A linear axis needs an end cap at its motor end. It closes the 32 mm square body and holds a screwed-in bearing collar. Depths run from the joint face with the body, heights from the mounting face.
- Body: M3 threads at ±12.5, heights 8.5 and 28; screw heads 5.5 across, 2.4 high. Two 2 mm dowels at ±13.6, height 15, stand out 2.5. Its inside is 21 wide, from height 5.3 to 29.3, where the strip's slot begins.
- Collar, axis at height 20: flange 25 across, seated 11 outside the joint; M20 x 1 thread from 9 to 4.5 outside; centring nose 18 across, ending 1.5 inside the body. It goes in after the cap's screws, tightened with 8 Nm.
- Spring pin 2.5 x 10 at radius 15.5, 60 degrees above horizontal on the right as seen from the motor, its tip 13.5 outside the joint.
- Sealing strip 16 x 0.1 at height 31.7, to be clamped at its end without pulling. The body's slot below it is 11.4 wide.
- Moving parts stay 6 inside the joint; nothing above height 38.
- 6,000 a year.

Die-cast A380 suits 6,000 a year of a part with pockets, a boss and a clamp in one piece. Only the locating faces and holes, the threads and the strip's slit are cut; the joint face stands 0.2 mm proud for the mill.

The cap is 10.5 mm thick, with a milled ring 0.5 mm higher for the collar's flange. Behind the thread comes an 18 mm register. A boss reaching 3 mm into the body makes that register 4.4 mm long; without it only 1.4 mm would be left. Joint face, dowel holes and register are cut in one setting, so the collar's nose follows the dowels.

The upper screw heads reach to 12.1 mm from the axis, under the 12.5 mm radius of the flange. Their pockets are therefore 2.6 mm deep and run on inward beneath it.

A tab over the strip is sawn with a 1.1 mm slit. Two M3 set screws press the strip onto a cast tongue that fills the slot below. The cast screw holes are 3.6 mm, so the dowels alone place the cap.

The spring pin's hole comes within 0.6 mm of the cap's plain top. That is too little over a pressed pin, which spreads and can crack the cast wall. A round boss therefore raises the top over the whole length of the hole. At the outer face, where its draft leaves it smallest, it reaches height 37.2 and leaves 2.5 mm over the hole; toward the joint it rises to 37.5, which stays below 38.

The part in CadQuery (millimetres):

```python
"""Drive cap."""

import math
import cadquery as cq

SIZE = 32  # width and height of the profile
AXIS_Z = 20
DRIVE_CAP_T = 10.5
DIE_DRAFT, CAST_R = 1.5, 0.6
SLOT_W = 11.4
BED_Z = 31.7
PORT_X, PORT_LOW, PORT_HIGH = 12.5, 8.5, 28
PORTS = [(side * PORT_X, z) for z in (PORT_LOW, PORT_HIGH) for side in (-1, 1)]
DOWEL_D = 2
DOWEL_PROUD = 2.5
DOWELS = [(side * 13.6, 15) for side in (-1, 1)]
DOWEL_PLAY = 0.02
DOWEL_DRILL_D, DOWEL_SPARE, DOWEL_UNREAMED, DOWEL_LEAD = 1.85, 0.3, 0.55, 0.15  # every dowel hole is blind
CAP_W, CAP_BOTTOM, CAP_TOP = 31.2, 0.5, 35.5
POCKET_W, POCKET_DEEP, POCKET_DRAFT = 6.2, 2.6, 4
CAP_HOLE_D, CAP_PLAY = 3.6, 0.35  # cast holes and tongue stay clear: the dowels alone place a cap
JOINT_H, JOINT_TOP = 0.2, 32.7  # the milled joint face stands on the cast one
JOINT_INSIDE = (22, 4.7, CAP_TOP, 1)  # it runs round this: width, bottom, top, radius
TAB_W, TAB_L, TAB_TOP = 18.8, 4.5, 36  # the strip's clamp, cast on the cap
TAB_PAD_L, TAB_PAD_R = 3.5, 22  # the tab runs out on the cap's top in an arc
TONGUE_W, TONGUE_Z = SLOT_W - 2 * CAP_PLAY, 23  # the anvil under the strip stands on the boss
SLIT_H, SLIT_DEEP, SLIT_SAW_D = 1.1, 1.5, 100
SET_SCREWS = [(x, TAB_L / 2) for x in (-4.5, 4.5)]
DRIVE_BOSS_D, DRIVE_BOSS_L = 20.2, 3
CAP_THREAD_DEEP, CAP_CORE_DEEP = 7.5, 9.1
CAP_HOLLOW, CAP_HOLLOW_DEEP = (12.5, 2.6, 7.6, 1.8), 8  # cored out under the drive boss: width, bottom, top, radius
STOCK = 0.3  # left on the cast joint face
LEAD_IN = 0.3
PIN_D, PIN_R, PIN_ANGLE = 2.5, 15.5, 60
PIN_L, PIN_PROUD = 10, 3
PIN_BOSS_D = 8.1  # at its joint end; its draft leaves a 2.5 wall over the pin at the outer face
PIN_X, PIN_Z = PIN_R * math.cos(math.radians(PIN_ANGLE)), AXIS_Z + PIN_R * math.sin(math.radians(PIN_ANGLE))
COLLAR_SEAT_D, COLLAR_SEAT_H = 24.6, 0.5  # its flange is drawn down on this milled ring of the cap
COLLAR_THREAD_D = 20
COLLAR_PITCH = 1
REGISTER_D = 18


def across(y, x=0, z=0):
    """The workplane across the axis at y; its normal points to the drive end."""
    return cq.Workplane("XZ", origin=(x, y, z))


def block(width, bottom, top):
    """A rectangle between two heights."""
    return cq.Sketch().push([(0, (bottom + top) / 2)]).rect(width, top - bottom).reset()


def panel(width, bottom, top, radius):
    """A rounded rectangle between two heights."""
    return block(width, bottom, top).vertices().fillet(radius).reset()


def drafted(outline, y, reach, angle):
    """The outline extruded from y, narrowing as it goes; a negative angle widens it."""
    return across(y).placeSketch(outline).extrude(reach, taper=angle)


def drafted_disc(d, x, z, y, reach, angle):
    """A round boss or core from y, narrowing as it goes; a negative angle widens it."""
    length = abs(reach)
    end_r = d / 2 - length * math.tan(math.radians(angle))
    way = cq.Vector(0, -math.copysign(1, reach), 0)
    return cq.Workplane(obj=cq.Solid.makeCone(d / 2, end_r, length, cq.Vector(x, y, z), way))


def turned(outline, x, z):
    """A solid of revolution about the line along y at (x, z), through points (radius, y)."""
    return cq.Workplane("XY", origin=(x, 0, z)).polyline(outline).close().revolve(360, (0, 0, 0), (0, 1, 0))


def dowel_hole(d, reamed, x, z):
    """A chamfered blind hole in the joint face, drilled a little deeper than it is reamed."""
    drill, drilled = DOWEL_DRILL_D / 2, reamed + DOWEL_UNREAMED
    return turned([(0, 0), (d / 2 + DOWEL_LEAD, 0), (d / 2, -DOWEL_LEAD), (d / 2, -reamed), (drill, -reamed), (drill, -drilled), (0, -drilled)], x, z)


def cap_blank(thickness, boss_d, boss_l):
    """The cap before its pin boss, collar seat, pockets, bore and hollow. The joint face is at y = 0; boss, tab and tongue point to +y, into the profile."""
    back, tab = -JOINT_H, panel(TAB_W, SIZE + 0.4, TAB_TOP, 0.3)
    face = (
        block(CAP_W, CAP_BOTTOM, CAP_TOP)
        .vertices(">Y").fillet(1.3).reset()
        .vertices("<Y").fillet(0.7).reset()
    )
    joint = drafted(
        block(CAP_W, CAP_BOTTOM, JOINT_TOP).vertices("<Y").fillet(0.7).reset(), back, -JOINT_H, POCKET_DRAFT
    ).cut(drafted(panel(*JOINT_INSIDE), back, -JOINT_H, -POCKET_DRAFT))
    pad = drafted(tab, back, TAB_PAD_L + 0.6, DIE_DRAFT).intersect(
        cq.Workplane(obj=cq.Solid.makeCone(
            TAB_PAD_R + 1, TAB_PAD_R - 1, 2, cq.Vector(0, TAB_PAD_R - TAB_PAD_L, TAB_TOP - 1), cq.Vector(0, 0, 1)
        ))
    )
    return (
        drafted(face, back, thickness - JOINT_H, DIE_DRAFT)
        .faces("<Y").edges().fillet(0.2)
        .union(drafted_disc(boss_d, 0, AXIS_Z, back, -boss_l - JOINT_H, DIE_DRAFT))
        .edges(cq.selectors.RadiusNthSelector(-1)).fillet(CAST_R)
        .union(joint)
        .union(pad)
        .union(drafted(tab, back, -TAB_L - JOINT_H, DIE_DRAFT))
        .union(drafted(panel(TONGUE_W, TONGUE_Z, CAP_TOP, 0.8), back, -TAB_L - JOINT_H, DIE_DRAFT))
    )


cap = (
    cap_blank(DRIVE_CAP_T, DRIVE_BOSS_D, DRIVE_BOSS_L)
    .union(drafted_disc(PIN_BOSS_D, PIN_X, PIN_Z, -JOINT_H, DRIVE_CAP_T - JOINT_H, DIE_DRAFT))  # raises the top over the spring pin
    .union(drafted_disc(COLLAR_SEAT_D, 0, AXIS_Z, -DRIVE_CAP_T, COLLAR_SEAT_H, POCKET_DRAFT))
)

for x, z in PORTS:
    cap = cap.cut(drafted_disc(CAP_HOLE_D, x, z, POCKET_DEEP - DRIVE_CAP_T, -DRIVE_CAP_T, -DIE_DRAFT))

# Pockets for the heads of the cap's screws, open to the sides
for x, z in PORTS:
    cap = cap.cut(
        across(POCKET_DEEP - DRIVE_CAP_T, x + math.copysign(POCKET_W / 2, x), z)
        .slot2D(2 * POCKET_W, POCKET_W)
        .extrude(POCKET_DEEP + 1, taper=-POCKET_DRAFT)
    )
run_x, run_z = PORT_X * 0.25, (PORT_HIGH - AXIS_Z) * 0.25
for side in (-1, 1):  # the upper pockets run on under the collar
    cap = cap.cut(
        across(POCKET_DEEP - DRIVE_CAP_T, side * (PORT_X - run_x), PORT_HIGH - run_z)
        .slot2D(2 * math.hypot(run_x, run_z) + POCKET_W, POCKET_W, side * math.degrees(math.atan2(run_z, run_x)))
        .extrude(POCKET_DEEP + 1, taper=-POCKET_DRAFT)
    )

cap = cap.cut(
    drafted(panel(*CAP_HOLLOW), STOCK, CAP_HOLLOW_DEEP + STOCK, POCKET_DRAFT)
    .faces("<Y").edges().fillet(CAST_R)
)

for x, z in DOWELS:
    cap = cap.cut(dowel_hole(DOWEL_D + DOWEL_PLAY, DOWEL_PROUD + DOWEL_SPARE, x, z))

# thread and register of the collar
thread_r, core_r, register_r = COLLAR_THREAD_D / 2, (COLLAR_THREAD_D - COLLAR_PITCH) / 2, REGISTER_D / 2
thread_end, core_end = CAP_THREAD_DEEP - DRIVE_CAP_T, CAP_CORE_DEEP - DRIVE_CAP_T
cap = cap.cut(turned([
    (0, -DRIVE_CAP_T - COLLAR_SEAT_H - 1),
    (thread_r, -DRIVE_CAP_T - COLLAR_SEAT_H - 1),
    (thread_r, thread_end),
    (core_r, thread_end),
    (core_r, core_end),
    (register_r + LEAD_IN, core_end),
    (register_r, core_end + LEAD_IN),
    (register_r, TAB_L + 1),
    (0, TAB_L + 1),
], 0, AXIS_Z))

# spring pin
cap = cap.cut(across(PIN_L - PIN_PROUD - DRIVE_CAP_T, PIN_X, PIN_Z).circle(PIN_D / 2).extrude(PIN_L - PIN_PROUD + 1))

# What the slitting saw and the M3 tap take from the cap's tab
cap = cap.cut(
    cq.Workplane("XY", origin=(0, SLIT_SAW_D / 2 - SLIT_DEEP, BED_Z)).circle(SLIT_SAW_D / 2).extrude(SLIT_H)
)
cap = cap.cut(
    cq.Workplane("XY", origin=(0, 0, BED_Z)).pushPoints(SET_SCREWS).circle(1.5).extrude(TAB_TOP - BED_Z)
)
for x, y in SET_SCREWS:
    cap = cap.cut(cq.Workplane(obj=cq.Solid.makeCone(1.5, 1.7, 0.2, cq.Vector(x, y, TAB_TOP - 0.2), cq.Vector(0, 0, 1))))

result = cap
```
